Design the inner half of the left hip drive's housing, with the neck that leads cables up to the waist frame.

Datum: the hip axis at the lever's middle plane; x up the neck, z outward, angles from the neck toward the wearer's front.

- Outer cover: meets it at z = 5.5 on a radius of 62.5, but at z = 18.5 over a raised field at the neck, 61 wide and out to a radius of 67; its two M3 screws come from behind at radius 54.8, at 55 and -81 degrees.
- Drive carrier: round rim of radius 46.5, back face at z = -11, with M2.5 threads at radius 42.5, at 99.5 and -125.5 degrees.
- Inner disc: closes the drum's back at z = -11, out to a radius of 59.5.
- Lever: 6 thick, 36 wide inside the drum and 40 outside. Its middle line swings from 92 to 242 degrees.
- Frame plate: closes the neck at z = -11, 44 wide, out to about x = 88.
- Push button: 12 mm barrel in the neck's front, at x = 75, z = 1.5.
- Knocks, sweat, light rain. 400 a year.

A visible skin with bosses, at 400 a year, suits moulded PC-ABS: walls of 2 and a degree of draft.

The lever decides the opening. At the drum's skin its half width takes about asin(18/62.5) = 17 degrees, so the slot runs from 74 to 265 degrees, at least 18 past each end of the swing. It is open to the seam, from z = -4 to 5.5, so the shell goes on over the lever and the slot needs no slide in the mould.

The shell must sit true to the lever, so five fingers, 10 wide, centre it on the carrier's rim with 0.15 of play. Tabs at two of them take the M2.5 screws.

Two tubes guide the cover's long screws, and ribs beside them centre the cover. The neck is 45 wide and reaches 89, with a 12.2 hole for the button. Its rear face has 24 vents of 1.3. A strap bail stands on the drum's front.

The model, in build123d:

```python
"""Left drive shell."""

import functools
import math
from build123d import *

HIP_RANGE = (-30, 110)  # back, forward
NECK_TURN = 207  # the neck's direction, from plumb over the front
CARRIER_TURN = 180 + sum(HIP_RANGE) / 2  # the middle of the sector that the lever leaves free
WALL = 2
DRAFT = 1
DRUM_R, DRUM_EDGE, DRUM_Z, DRUM_CROWN_R = 62.5, 11, 46, 500
SHELL_Z, SEAM_Z, SLOT_Z = -11, 5.5, -4
SLOT_ENDS = (-58, 133)  # from plumb
SHELL_FLANGE_R = 56.5
PILOT_TURNS, PILOT_W, PILOT_PLAY = (-112.5, -45, 45, 112.5, 180), 10, 0.15  # the shell's fingers round the drive carrier
SHELL_TAB_TURNS, SHELL_TAB = (-112.5, 112.5), (39, 49.5, 7)  # its tabs on the carrier's back: radii and width
PLATEAU_R, PLATEAU_W, PLATEAU_EDGE, PLATEAU_SEAM_Z = 67, 56, 6, 18.5
NECK_R, NECK_W, NECK_Z, NECK_EDGE = 89, 45, 16, 13
VENT_AT, VENT_COUNT, VENT_PITCH, VENT_D = (72, -0.5), (4, 6), 2.8, 1.3  # in the neck's rear face
KEY_R, KEY_Z, KEY_HOLE = 75, 1.5, 12.2  # hole for a 12 mm panel push button
BAIL_TURN, BAIL_L, BAIL_R, BAIL_BAR, BAIL_T = 95, 70, 70, 4, 6  # strap bail on the drum's front
DISC_R = 59.5
DISC_PCD = 85
COVER_SCREW_R, COVER_SCREW_TURN, COVER_BOSS_D, COVER_BOSS_Z = 54.8, 68, 7, 21
CRESCENT_R = (38.5, 46.5)


def sin(a):
    return math.sin(math.radians(a))


def cos(a):
    return math.cos(math.radians(a))


def tan(a):
    return math.tan(math.radians(a))


def polar(r, *turns):
    return [(r * cos(a), r * sin(a)) for a in turns]


def outline(corners):
    """A face from corners (x, y) or (x, y, radius)."""
    face = Face(Wire.make_polygon([c[:2] for c in corners]))
    for x, y, radius in (c for c in corners if len(c) > 2 and c[2]):
        face = face.fillet_2d(radius, [face.vertices().sort_by_distance((x, y, 0))[0]])
    return face if face.normal_at().Z > 0 else -face


def pegs(d, z0, z1, at=((0, 0),), draft=0):
    """Pegs or holes along Z: d holds at z0, and the draft narrows them toward z1."""
    bases = [Plane((x, y, z0), x_dir=(1, 0, 0), z_dir=(0, 0, z1 - z0)) for x, y in at]
    long = abs(z1 - z0)
    return [Solid.make_cone(d / 2, d / 2 - long * tan(draft), long, b) if draft else Solid.make_cylinder(d / 2, long, b) for b in bases]


def prism(corners, z0, z1, draft=0):
    """An outline raised from z0 to z1; the draft narrows it toward z1."""
    face, way = Pos(0, 0, z0) * outline(corners), Vector(0, 0, z1 - z0)
    if not draft:
        return Solid.extrude(face, way)
    return Solid.extrude_taper(face if z1 > z0 else -face, way, draft)


def rectangle(x0, x1, y0, y1, radius=0):
    return [(x0, y0, radius), (x1, y0, radius), (x1, y1, radius), (x0, y1, radius)]


CARRIER_IN_NECK = CARRIER_TURN - NECK_TURN
SHELL_SCREWS = polar(COVER_SCREW_R, *(CARRIER_IN_NECK + s * COVER_SCREW_TURN for s in (-1, 1)))


def drum(radius, edge, top, z0):
    """A drafted drum, of that radius at the seam, with a crowned end and a round edge."""
    with BuildPart() as body:
        with BuildSketch(Plane.XZ) as section:
            Polygon((0, z0), (radius + (SEAM_Z - z0) * tan(DRAFT), z0), (radius - (top + 1 - SEAM_Z) * tan(DRAFT), top + 1), (0, top + 1), align=None)
            with Locations((0, top - DRUM_CROWN_R)):
                Circle(DRUM_CROWN_R, mode=Mode.INTERSECT)
            fillet(section.vertices().sort_by_distance((radius, top, 0))[0], edge)
        revolve(axis=Axis.Z)
    return body.part


def plateau_sector(inset, z0, z1):
    half = PLATEAU_W / 2 - inset + (SEAM_Z - z0) * tan(DRAFT)
    return prism([(30, -half - 12), (80, -half + 8), (80, half - 8), (30, half + 12)], z0, z1, DRAFT)


@functools.cache
def drive_body(inset, z0):
    """Drum and plateau, that far inside the skin, from z0 up."""
    with BuildPart() as body:
        add(drum(PLATEAU_R - inset, PLATEAU_EDGE - inset / 2, DRUM_Z - 0.4 - inset, z0))
        add(plateau_sector(inset, z0 - 1, DRUM_Z + 1), mode=Mode.INTERSECT)
        add(drum(DRUM_R - inset, DRUM_EDGE + inset / 2, DRUM_Z - inset, z0))
    return body.part


def plateau_seam(play, z0):
    """What of the plateau belongs to the shell and not to the cover."""
    half = PLATEAU_W / 2 + 2.5 + play + (SEAM_Z - z0) * tan(2)
    return prism(rectangle(45, 75, -half, half), z0, PLATEAU_SEAM_Z + play, 2)


def neck_body(inset, z0):
    with BuildPart() as neck:
        half = NECK_W / 2 - inset + (SHELL_Z - z0) * tan(DRAFT)
        add(prism(rectangle(50, NECK_R + 1, -half, half), z0, NECK_Z + 1, DRAFT))
        with BuildSketch(Plane.XZ):
            add(outline([(40, z0 - 1), (NECK_R - inset + (SHELL_Z - z0) * tan(2), z0 - 1), (NECK_R - inset - 1, NECK_Z - inset, NECK_EDGE - inset), (40, NECK_Z - inset)]))
        extrude(amount=NECK_W, both=True, mode=Mode.INTERSECT)
        sides = neck.faces().sort_by(Axis.Y)
        fillet([e for f in (sides[0], sides[-1]) for e in f.edges() if e.center().X > 55 and e.center().Z > z0 + 1], 3 - inset)
    return neck.part


def vent_pins(reach):
    """From inside the neck's rear wall outward."""
    with BuildSketch(Plane.XZ.offset(WALL + 1 - NECK_W / 2), mode=Mode.PRIVATE) as vents:
        with Locations(VENT_AT):
            with GridLocations(VENT_PITCH, VENT_PITCH, *VENT_COUNT):
                Circle(VENT_D / 2)
    return [Solid.extrude(face, (0, reach, 0)) for face in vents.sketch.faces()]


@functools.cache
def make_right_drive_shell():
    with BuildPart() as shell:
        add(drive_body(0, SHELL_Z))
        add(prism(rectangle(-80, 80, -80, 80), SHELL_Z - 1, SEAM_Z).fuse(plateau_seam(0, SEAM_Z - 1)), mode=Mode.INTERSECT)
        add(neck_body(0, SHELL_Z))
        with BuildPart():  # strap bail
            with BuildSketch(Plane.XY.offset(SHELL_Z).rotated((0, 0, BAIL_TURN - NECK_TURN))):
                add(outline(rectangle(20, BAIL_R, -BAIL_L / 2, BAIL_L / 2, 12)))
                add(outline(rectangle(20 + BAIL_BAR, BAIL_R - BAIL_BAR, BAIL_BAR - BAIL_L / 2, BAIL_L / 2 - BAIL_BAR, 12 - BAIL_BAR)), mode=Mode.SUBTRACT)
            bail = extrude(amount=BAIL_T / 2, both=True)
            fillet(bail.edges().group_by(Axis.Z)[0] + bail.edges().group_by(Axis.Z)[-1], 1.7)
            add(pegs(2 * DISC_R + 1.4, SHELL_Z - 4, SHELL_Z + 4), mode=Mode.SUBTRACT)
        add(pegs(2 * (DRUM_R - WALL) + 0.6, PLATEAU_SEAM_Z + 1, SHELL_Z + 2, draft=DRAFT) + pegs(2 * SHELL_FLANGE_R, SHELL_Z - 1, SHELL_Z + 3), mode=Mode.SUBTRACT)
        with BuildPart(mode=Mode.SUBTRACT):  # the plateau is hollow too
            add(pegs(2 * (PLATEAU_R - WALL), PLATEAU_SEAM_Z + 1, SHELL_Z + 2, draft=DRAFT))
            add(prism(rectangle(45, 75, 3 - PLATEAU_W / 2, PLATEAU_W / 2 - 3), PLATEAU_SEAM_Z + 1, SHELL_Z + 2, DRAFT), mode=Mode.INTERSECT)
        add(neck_body(WALL, SHELL_Z - 1), mode=Mode.SUBTRACT)
        first, last = (a - NECK_TURN for a in SLOT_ENDS)  # the lever's slot
        add(prism(polar(30, first) + polar(95, first, first + 60, last - 60, last) + polar(30, last), SLOT_Z, SEAM_Z + 1, -DRAFT), mode=Mode.SUBTRACT)
        add(pegs(COVER_BOSS_D + 0.4, SHELL_Z, COVER_BOSS_Z, SHELL_SCREWS, 0.5))  # tubes for the cover's screws
        for x, y in SHELL_SCREWS:  # their ribs centre the cover
            turn = Rot(0, 0, math.degrees(math.atan2(y, x)))
            add(turn * prism(rectangle(COVER_SCREW_R, DRUM_R - 1, -0.9, 0.9), SHELL_Z + 1, SEAM_Z - 0.2, 0.5))
            add(turn * prism(rectangle(COVER_SCREW_R, DRUM_R - WALL - 0.15, -0.7, 0.7), SEAM_Z - 0.2, SEAM_Z + 6, 1.2))
        add(pegs(3.7, SHELL_Z, SEAM_Z, SHELL_SCREWS, 0.5) + pegs(3.7, COVER_BOSS_Z, SEAM_Z, SHELL_SCREWS, 0.5), mode=Mode.SUBTRACT)
        with BuildSketch(Plane.XY.offset(SHELL_Z)):  # fingers pilot it on the drive carrier's rim
            for turn in PILOT_TURNS:
                add(Rot(0, 0, CARRIER_IN_NECK + turn) * outline(rectangle(DISC_PCD / 2, SHELL_FLANGE_R + 1, -PILOT_W / 2, PILOT_W / 2)))
            Circle(CRESCENT_R[1] + PILOT_PLAY, mode=Mode.SUBTRACT)
        extrude(amount=WALL)
        with BuildSketch(Plane.XY.offset(SHELL_Z)):  # two of them are screwed to its back
            for turn in SHELL_TAB_TURNS:
                add(Rot(0, 0, CARRIER_IN_NECK + turn) * outline(rectangle(*SHELL_TAB[:2], -SHELL_TAB[2] / 2, SHELL_TAB[2] / 2, 2)))
                with Locations(*polar(DISC_PCD / 2, CARRIER_IN_NECK + turn)):
                    Circle(1.45, mode=Mode.SUBTRACT)
        extrude(amount=-WALL)
        with Locations((KEY_R, -NECK_W / 2, KEY_Z)):
            Cylinder(KEY_HOLE / 2, 8, rotation=(90, 0, 0), mode=Mode.SUBTRACT)
        add(vent_pins(2 * WALL), mode=Mode.SUBTRACT)
    return shell.part


with BuildPart() as shell:
    add(mirror(make_right_drive_shell(), Plane.XZ, mode=Mode.PRIVATE))

result = shell.part
```
